The electronics of a spraying drone sit on a flat metal deck under a plastic cover, which comes off for service. Design the seal between the two.

- The rim follows the deck's outline. Half of it: (196, 78), (84, 146), (-74, 146), mirrored about Y = 0, with 18 mm corners.
- Six screws hold the cover, at (189, ±45), (50, ±139) and (-67, ±105). Round each, a 7 mm post under the cover stops on the deck and leaves 1.4 mm for the seal.
- At the rear, the area with x below -44 and y within ±60 is a bay for the battery's plug. It stays outside the cover, whose 2.5 mm wall runs round it.
- Hosed down daily (IP55), 0 to 55 °C.
- The cover's thin rim must not bow between screws up to 210 mm apart.

Yearly need: 1,000.

A thin plastic rim with few screws can't press a hard seal, so the material has to be soft: closed-cell EPDM foam, 2 mm thick. The posts stop it at 1.4 mm, a squeeze of 30%, however hard the screws are turned.

It's flat and has one thickness, so a steel-rule die cuts it from sheet in a stroke.

The band is 14 mm wide along the outline. The screws stand 7 mm in from the edge, which puts them in its middle. Their holes are 7.2 mm for the 7 mm posts, with 3.4 mm of foam left on each side, so the seal is unbroken on the inner side of every screw.

At the rear the band turns in and follows the bay, 6 mm wide. There are no screws there, and the cover's wall is only 2.5 mm thick. One piece therefore seals the whole cover, with no joint in a corner.

CAD program (OpenSCAD, mm):

```openscad
// Nose gasket.

$fn = 96;

eps = 0.01;

NOSE_PLAN = [[196, 78], [84, 146], [-74, 146], [-74, -146], [84, -146], [196, -78]];
NOSE_BLEND = 18;
GASKET_T = 2;
GASKET_W = 14;
RIM_STOP = 7;
BAY_X = -44;
BAY_HALF = 60;
COVER_SCREWS = [for (p = [[189, 45], [50, 139], [-67, 105]], s = [1, -1]) [p[0], s * p[1]]];

// Rounds the outer corners of a 2D shape.
module rounded(r) {
    offset(r = r) offset(delta = -r) children();
}

module oblong(x0, x1, y0, y1) {
    translate([x0, y0]) square([x1 - x0, y1 - y0]);
}

module bay() {
    oblong(-120, BAY_X, -BAY_HALF, BAY_HALF);
}

module gasket() {
    difference() {
        linear_extrude(GASKET_T)
            rounded(NOSE_BLEND) polygon(NOSE_PLAN);

        translate([0, 0, -eps]) linear_extrude(GASKET_T + 2 * eps) {
            // Opening, less the rim around the bay
            difference() {
                rounded(5) offset(delta = -GASKET_W) polygon(NOSE_PLAN);
                rounded(14) offset(delta = 6) bay();
            }
            rounded(8) bay();
            for (p = COVER_SCREWS)
                translate(p) circle(r = RIM_STOP / 2 + 0.1);
        }
    }
}

gasket();
```
